This part closes the back of a stepper motor and carries its rear bearing. Depths count backward from the joint face on the stator; positions are from the axis.

- Stator: bore 35.1 H5, outline 56.4 square with corners cut back 9.3. Centre the bearing on this bore; the rotor's air gap is only 0.05.
- Bearing 22 × 7, from 1.6 to 8.6 deep, free to slide. A wave washer behind it needs 0.6 of room and pushes with 36 N.
- Coil ends and their insulator: radius 18.6 out to an octagon 51.7 across flats, 6 deep; pegs at radius 25.8 reach 8.4.
- Four M3 screws at ±25.3, ±16 enter 6.4 and pull 900 N each.
- A cable socket, 13.4 wide, fills 0.4 to 7.7 deep through the top wall. It arrives with the stator; its toes, 16 across, pull on that wall's inside. Its four pins' tails, 8.1 across in all, reach 7.5 deep and 26.6 up from the axis. They are soldered to a board 6 to 6.8 deep, which reaches 26.1 out to its flats and 27.6 in a tongue 10.2 wide under the socket.
- Bearing side load: 42 N.
- 200,000 a year.

At 200,000 a year a die casting in A380 gives the hollow shape directly, and only the working faces are cut. A spigot of 35.1 js6, 1.7 long, centres the bell in the stator's bore. It is turned in one chucking with the joint face and the 22.005 bearing seat, because any offset between them comes off the 0.05 gap. The seat's floor lies 9.2 deep: 8.6 for the bearing and 0.6 for the washer.

The coil room is an octagon with 2° draft, leaving a wall 1.5 thick just behind the rim's chamfer. A ring groove 8.4 deep cores out the hub, so about 2.2 stands round the bearing instead of a thick lump that would shrink and pore. The screw holes are tapped 8.6 deep, 2.2 past the screws' tips, and drilled 9.5, which leaves 1.5 of metal behind them. The notch for the socket opens toward the stator, so the socket slides in as the motor closes. The floor has a 9 mm hole on the axis.

CAD program (CadQuery, mm):

```python
"""Rear bell. z = 0 is the outside of its back and the joint face lies at z = 11, so the brief's depths are 11 - z; +y is the top."""

import cadquery as cq
from math import cos, radians, tan

FRAME = 56.4
REAR_L = 11
SIDE_W, RELIEF_R, SIDE_R, BACK_R = 37.8, 4, 2, 1
EDGE = 0.2
DRAFT = 1
ROOM = 26.7
REAR_FLOOR = 1.8
ROOM_DRAFT = 2
CAST_R = 0.8
HUB_D, HUB_SUNK, REGISTER_H = 36, 0.2, 1.7  # a register bears on three sheets, and enters before the wave washer is loaded
CORING_R, CORING_W, CORING_H, CORING_DRAFT, TAIL_ROOM, STEP_DRAFT = 14.3, 2.8, 8.4, 3, 27, 5
SEAT_D = 22.005
SHOULDER_D = 17
RECESS = 0.6
SHAFT_HOLE = 9
TIE_UP = 32
TIE_D = 3
TIE_PITCH = 0.5
TIE_ACROSS = 50.6
TAPPED = 8.6
DRILLED = 9.5
POLES = 8
ROTOR_D = 35
AIR_GAP = 0.05
YOKE = 25.3
POLE_ANGLE = 360 / POLES
BORE = ROTOR_D + 2 * AIR_GAP
REGISTER_D = BORE  # js6, a transition fit: any play here comes off the air gap
SOCKET_T = 6.6
STEP_T = 0.7
SOCKET_W = 13.4
LEG_W = 1.3
NOTCH_PLAY = 0.1
TONGUE_W = 10.2
SOCKET_AT = 7.3
SILL = SOCKET_AT - SOCKET_T / 2 - STEP_T


def lean(height, angle):
    return height * tan(radians(angle))


def drafted(sketch, start, end, angle):
    """A sketch extruded from one height to another, its sides leaning in by the draft angle."""
    return cq.Workplane("XY", origin=(0, 0, start)).placeSketch(sketch).extrude(end - start, taper=angle)


def octagon(to_flat):
    return cq.Sketch().regularPolygon(to_flat / cos(radians(POLE_ANGLE / 2)), POLES, POLE_ANGLE / 2)


def body_outline():
    """The square, its corners relieved for the mounting screws."""
    return (
        cq.Sketch()
        .rect(FRAME, SIDE_W)
        .rect(SIDE_W, FRAME)
        .clean()
        .vertices("not (>X or <X or >Y or <Y)")
        .fillet(RELIEF_R)
        .reset()
        .vertices(">X or <X or >Y or <Y")
        .fillet(SIDE_R)
        .reset()
    )


def coil_room(rim, floor):
    """The hollow round a bell's hub that takes the coil ends."""
    hub_top = rim - HUB_SUNK  # only the rim bears on the stack
    mouth = octagon(ROOM).vertices().fillet(SIDE_R).reset()
    hub = (
        cq.Workplane("XZ")
        .polyline([
            (0, floor),
            (HUB_D / 2 + lean(hub_top - floor, ROOM_DRAFT), floor),
            (HUB_D / 2, hub_top),
            (REGISTER_D / 2, hub_top),
            (REGISTER_D / 2, rim + REGISTER_H),
            (0, rim + REGISTER_H),
        ])
        .close()
        .revolve(360, (0, 0, 0), (0, 1, 0))
    )
    return drafted(mouth, rim, floor, ROOM_DRAFT).cut(hub).faces("<Z").edges().fillet(CAST_R)


def register(rim):
    """The spigot that centres a bell in the stator's bore."""
    return (
        cq.Workplane("XY", origin=(0, 0, rim))
        .circle(REGISTER_D / 2)
        .extrude(REGISTER_H)
        .faces(">Z")
        .edges()
        .chamfer(EDGE)
    )


def hub_hollows(rim, seat, outside):
    """Bearing seat, recess for the inner ring, shaft hole, and the ring that cores the hub out."""
    top, r, recess = rim + REGISTER_H, SEAT_D / 2, seat - RECESS
    mouth_w = CORING_W / 2
    root_w = mouth_w - lean(CORING_H, CORING_DRAFT)
    coring = (
        cq.Sketch()
        .polygon([
            (CORING_R - mouth_w, top),
            (CORING_R - root_w, top - CORING_H),
            (CORING_R + root_w, top - CORING_H),
            (CORING_R + mouth_w, top),
            (CORING_R - mouth_w, top),
        ])
        .vertices("<Y")
        .fillet(CAST_R)
        .reset()
    )
    ring = cq.Workplane("XZ").placeSketch(coring).revolve(360, (0, 0, 0), (0, 1, 0))
    return (
        cq.Workplane("XZ")
        .polyline([
            (0, outside), (SHAFT_HOLE / 2, outside), (SHAFT_HOLE / 2 + EDGE, recess), (SHOULDER_D / 2 - RECESS, recess),
            (SHOULDER_D / 2, seat), (r, seat), (r, top - EDGE), (r + EDGE, top), (0, top),
        ])
        .close()
        .revolve(360, (0, 0, 0), (0, 1, 0))
        .union(ring)
    )


def notch():
    """The gap for the connector in the rear bell's wall, with reliefs for the pins' tails and for the toes."""
    gap = cq.Sketch().push([(0, ROOM)]).rect(SOCKET_W + 2 * NOTCH_PLAY, SOCKET_T).reset()
    step = (
        cq.Sketch()
        .push([(0, YOKE)])
        .rect(TONGUE_W, 2 * (TAIL_ROOM - YOKE))
        .reset()
        .vertices()
        .fillet(CAST_R)
        .reset()
    )
    relief = (
        cq.Sketch()
        .push([(0, ROOM - SOCKET_T / 2)])
        .rect(SOCKET_W + 2 * (LEG_W + SIDE_R), SOCKET_T)
        .reset()
        .vertices()
        .fillet(SIDE_R)
        .reset()
    )
    return (
        drafted(gap, SILL, REAR_L, -ROOM_DRAFT)
        .union(drafted(relief, SILL, REAR_L, -ROOM_DRAFT))
        .union(drafted(step, REAR_FLOOR, SILL, -STEP_DRAFT))
    )


parting = REAR_L - EDGE
bell = (
    drafted(body_outline(), parting, 0, DRAFT)
    .faces("<Z")
    .edges()
    .fillet(BACK_R)
    .union(drafted(body_outline(), parting, REAR_L, 45))
    .union(register(REAR_L))
    .cut(coil_room(REAR_L, REAR_FLOOR))
    .cut(hub_hollows(REAR_L, REAR_FLOOR, 0))
    .cut(notch())
    .copyWorkplane(cq.Workplane("XY", origin=(0, 0, REAR_L)))
    .rarray(TIE_ACROSS, TIE_UP, 2, 2)
    .cboreHole(TIE_D - TIE_PITCH, TIE_D, TAPPED, DRILLED)
)

result = bell
```
